Two of these plates, alike and facing each other 16 mm apart on a block, form the base of a two-fingered gripper. From the block's middle, on the line of the finger axes, each plate holds a 4 × 9 × 4 mm flanged bearing 67 mm to either side. A 30 mm motor stands on its inner face, 45 mm above the right-hand axis (pilot 11, three M2 on 18 mm). A 26 mm motor stands on its outer face, 37.5 mm left of the middle (pilot 10, two M2 on 20 mm, above and below), and a straight key must reach the opposite plate's pair. The block has M2.5 threads at -22, 0, 22 and 44 mm, 3 mm up, and at ±6 mm, 4 mm down, with 3 mm dowels at ±22 mm, 5 mm down. A rope loads the upper motor's shaft sideways with up to 27 N, 7 mm outside the plate's middle. Links sweep past 6 mm from the inner face. Four a year.

Bearings and motors must keep their distances, so everything sits in one flat plate of 6061-T6. It is milled, with both bearing seats, the dowel holes and the motor pilots cut in one set-up.

At 4 mm thick it leaves 2 mm to the sweeping links. Bearing flanges take 1 mm of that, and the screws are countersunk. The bar is 19 mm high and swells to a 13 mm radius behind the lower motor. The tower is 30 mm wide, as wide as its motor. The rope bends or twists it out of its plane with at most 27 N × 7 mm = 189 N mm, which is about 2 MPa on a section of 30 × 4 mm.

The lower motor's screws go in from the inner face. Since the plates face each other, each has two notches of 1.6 mm radius, 37.5 mm right of the middle, through which the key reaches the other plate's screws. Toward its foot the tower widens by 4 mm, and a 4 mm radius carries it into the bar.

The part in CadQuery (millimetres):

```python
"""Base plate. Carries one finger's base motor on its tower, and the other finger's elbow motor at its far end."""

import math
import cadquery as cq

HALF_SPAN = 67  # centre line to a base axis
CLEAR = {1.6: 1.8, 2: 2.2, 2.5: 2.7, 3: 3.4, 4: 4.5, 5: 5.5}
SUNK_HEAD = 2.24  # ISO 10642 head over thread diameter
LEAD_IN = 0.3
SEAT_FIT = 0.005
SLIP = 0.03  # play of a dowel in the piece that lifts off it
BASE_BEARING = (4, 9, 4, 10.3, 1)
BAR_TOP, BAR_BOTTOM = 9, -10
PLATE_T = 4
SCREW_PITCH = 22
PLATE_SCREWS = [(k * SCREW_PITCH, 3) for k in (-1, 0, 1, 2)] + [(x, -4) for x in (-6, 6)]
DOWEL_D = 3
PLATE_DOWELS = [(x, -5) for x in (-SCREW_PITCH, SCREW_PITCH)]
DOWEL_DEPTH = 2.2
BLOCK_HALF = 27
TOWER_IN, TOWER_OUT, TOWER_TOP, TOWER_CHAMFER = 18, 12, 57, 7
TOWER_FOOT, TOWER_BLENDS = 22, (30, 4)
TOWER_SCREW = (HALF_SPAN - 6, 23)  # a spare earth point
SEAM = 0.25  # depth of the seam where the finger's mount meets the bar; the two are one plate
DRUM_R, SMALL_R = 39, 25
ROPE_GAP = 1  # between drum and capstan
CAPSTAN_L = 10.5
CAPSTAN_HUB = (8.5, 4.4)  # the elbow capstan's hub: diameter, length
BASE_MOTOR = dict(d=30, length=64, pilot=11, pcd=18, shaft=15, screws=(90, 210, 330), encoder=41, sleeve=15, capstan=10, start=5.5, barrel=6.6, wraps=4)
ELBOW_MOTOR = dict(d=26, length=60, pilot=10, pcd=20, shaft=14, screws=(90, 270), encoder=155, sleeve=6, capstan=7, start=4.5, barrel=CAPSTAN_L - CAPSTAN_HUB[1], wraps=3)
UPPER = DRUM_R + ROPE_GAP + BASE_MOTOR["capstan"] / 2  # base axis up to the base motor
INBOARD = SMALL_R + ROPE_GAP + ELBOW_MOTOR["capstan"] / 2  # base axis in to the elbow motor
KEY_WAY = 1.6  # radius of the notches through which a straight key reaches the elbow motor's screws while the finger is swung in


def polar(r, angle):
    return r * math.cos(math.radians(angle)), r * math.sin(math.radians(angle))


def corner(x, y):
    return cq.selectors.NearestToPointSelector((x, y, PLATE_T / 2))


def sunk(m):
    return CLEAR[m], SUNK_HEAD * m, 90


def seat(d):
    """A reamed hole, with a lead-in at its mouth."""
    return d, d + 2 * LEAD_IN, 90


def motor_screws(motor):
    return [polar(motor["pcd"] / 2, angle) for angle in motor["screws"]]


LOWER_MOTOR_X = INBOARD - HALF_SPAN
KEY_WAYS = [(x - LOWER_MOTOR_X, y) for x, y in motor_screws(ELBOW_MOTOR)]


def plate_blank():
    inner, outer = HALF_SPAN - TOWER_IN, HALF_SPAN + TOWER_OUT
    round_end = -HALF_SPAN + math.sqrt(BAR_BOTTOM**2 - BAR_TOP**2)  # where the round end meets the bar's top
    blank = (
        cq.Workplane("XY")
        .moveTo(round_end, BAR_TOP)
        .threePointArc((-HALF_SPAN + BAR_BOTTOM, 0), (-HALF_SPAN, BAR_BOTTOM))
        .lineTo(outer, BAR_BOTTOM)
        .lineTo(outer, TOWER_TOP - TOWER_CHAMFER)
        .lineTo(outer - TOWER_CHAMFER, TOWER_TOP)
        .lineTo(inner + TOWER_CHAMFER, TOWER_TOP)
        .lineTo(inner, TOWER_TOP - TOWER_CHAMFER)
        .lineTo(inner, TOWER_TOP / 2)
        .lineTo(HALF_SPAN - TOWER_FOOT, BAR_TOP)
        .close()
        .extrude(PLATE_T)
        .edges(corner(outer, BAR_BOTTOM)).fillet(-BAR_BOTTOM)
        .edges(corner(inner, TOWER_TOP / 2)).fillet(TOWER_BLENDS[0])
        .edges(corner(HALF_SPAN - TOWER_FOOT, BAR_TOP)).fillet(TOWER_BLENDS[1])
    )
    motor_end = cq.Workplane("XY").center(LOWER_MOTOR_X, 0).circle(ELBOW_MOTOR["d"] / 2).extrude(PLATE_T)
    key_ways = cq.Workplane("XY").pushPoints(KEY_WAYS).circle(KEY_WAY).extrude(PLATE_T)
    return (
        blank.union(motor_end)
        .edges("|Z")
        .edges(cq.selectors.BoxSelector((1 - HALF_SPAN, BAR_BOTTOM - 1, 0), (0, BAR_TOP + 1, PLATE_T)))
        .fillet(TOWER_BLENDS[1])
        .cut(key_ways)
    )


# Holes sunk from the top
plate = (
    plate_blank()
    .faces(">Z").workplane(origin=(0, 0, PLATE_T))
    .pushPoints([(-HALF_SPAN, 0), (HALF_SPAN, 0)])
    .cskHole(*seat(BASE_BEARING[1] - SEAT_FIT))
    .faces(">Z").workplane(origin=(0, 0, PLATE_T))
    .pushPoints(PLATE_SCREWS)
    .cskHole(*sunk(2.5))
    .faces(">Z").workplane(origin=(0, 0, PLATE_T))
    .pushPoints([TOWER_SCREW])
    .cskHole(2.5, SUNK_HEAD * 2.5, 90)
    .faces(">Z").workplane(origin=(HALF_SPAN, UPPER, PLATE_T))
    .pushPoints(motor_screws(BASE_MOTOR))
    .cskHole(*sunk(2))
    .faces(">Z").workplane(origin=(LOWER_MOTOR_X, 0, PLATE_T))
    .cskHole(*seat(ELBOW_MOTOR["pilot"]))
)

# Holes sunk from below, where the workplane's y points to -y
plate = (
    plate
    .faces("<Z").workplane(origin=(0, 0, 0))
    .pushPoints([(x, -y) for x, y in PLATE_DOWELS])
    .cskHole(*seat(DOWEL_D + SLIP), depth=DOWEL_DEPTH)
    .faces("<Z").workplane(origin=(HALF_SPAN, UPPER, 0))
    .cskHole(*seat(BASE_MOTOR["pilot"]))
    .faces("<Z").workplane(origin=(LOWER_MOTOR_X, 0, 0))
    .pushPoints([(x, -y) for x, y in motor_screws(ELBOW_MOTOR)])
    .cskHole(*sunk(2))
)

seam = (
    cq.Workplane("XY")
    .box(SEAM * math.sqrt(2), TOWER_TOP, SEAM * math.sqrt(2))
    .rotate((0, 0, 0), (0, 1, 0), 45)
    .translate((BLOCK_HALF, 0, PLATE_T))
)

result = plate.cut(seam)
```
